- Thread inside a cast epoxy plug that closes a 24 kV connector. It is at line voltage but carries no load current.
- Datum: rear face of the clamp nut, z = 0, z toward the plug's rear. This part seats there.
- Nut: 18 across flats, 20.8 over corners, 10.8 high, in front of z = 0. The air round it must be screened.
- In front of the nut: a conical washer Ø29, from z = -10.8 forward. A rubber screen at line voltage surrounds both from z = -0.3 forward. It is Ø44 inside in front of the resin, which stretches it.
- Stud: M12, reaches z = 13.7.
- Resin round it: a cone Ø46 at z = -9, widening to Ø56 at z = 54.2.
- An earthed metal part in the same resin begins at z = 34.2. Keep 12 mm of resin between, for a 125 kV impulse.
- Tightening torque 30 Nm; keep shear in the resin below 10 MPa.
- Yearly need: 30,000.

Resin cannot hold a thread that is undone at every service, so the thread is cut in metal. With no load current, aluminium is enough. It is turned from bar, where thread, cup and knurl come off one machine.

The front is a cup of Ø22.5, 9.5 mm deep. It clears the nut's corners by 0.9 mm and covers all but 1.3 mm of its height. That gap keeps the rim off the washer, and the live screen round it covers the air there. The cup's floor is the seat. Behind it the M12 thread runs 17 mm, deeper than the stud reaches. The tap hole ends flat at z = 20, 2 mm short of the buried end. An ordinary 118° drill has a point 3.1 mm long and would break through if taken to full width there, so its point must stop at z = 20 and a flat-ended tool must cut the rest.

The outside is Ø28. The buried end is at z = 22, which leaves 12.2 mm of resin, and is domed with a 9 mm radius because it faces earth across that gap.

A knurl about 14 mm long takes the torque: 30,000 / (2π × 14² × 14) = 1.7 MPa in the resin. A waist 1.2 mm deep locks the insert against being pulled out.

The model, in OpenSCAD:

```openscad
// Threaded insert. Its cup screens the air round the nut, on which the cup's floor seats.

$fn = 96;

STUD_D = 12;
CUP_D = 22.5;
CUP = 9.5;
INSERT_D = 28;
INSERT_L = 22;
INSERT_R = 9;
TAP_DRILL = 10.2;
TAP_DEPTH = 17;
DRILL_DEPTH = 20;
WAIST_Z = 8;
WAIST_R = 4;
WAIST_DEPTH = 1.2;
eps = 0.01;

// The live insert's outside, domed toward the earthed metal part in the resin.
module insert_blank() {
    // The knurl between rim and waist carries the torque; it is drawn smooth
    rotate_extrude()
        difference() {
            polygon(concat(
                [[0, -CUP], [INSERT_D / 2 - 0.3, -CUP], [INSERT_D / 2, 0.3 - CUP]],
                [for (a = [0 : 3.75 : 90])
                    [INSERT_D / 2 - INSERT_R + INSERT_R * cos(a),
                     INSERT_L - INSERT_R + INSERT_R * sin(a)]],
                [[0, INSERT_L]]
            ));
            translate([INSERT_D / 2 - WAIST_DEPTH + WAIST_R, WAIST_Z])
                circle(r = WAIST_R);
        }
}

difference() {
    insert_blank();

    // Cup
    translate([0, 0, -CUP - eps])
        cylinder(d = CUP_D, h = CUP + eps);

    // Stud thread
    translate([0, 0, -eps])
        cylinder(d = STUD_D, h = TAP_DEPTH + eps);

    // Tap drill
    translate([0, 0, -eps])
        cylinder(d = TAP_DRILL, h = DRILL_DEPTH + eps);
}
```
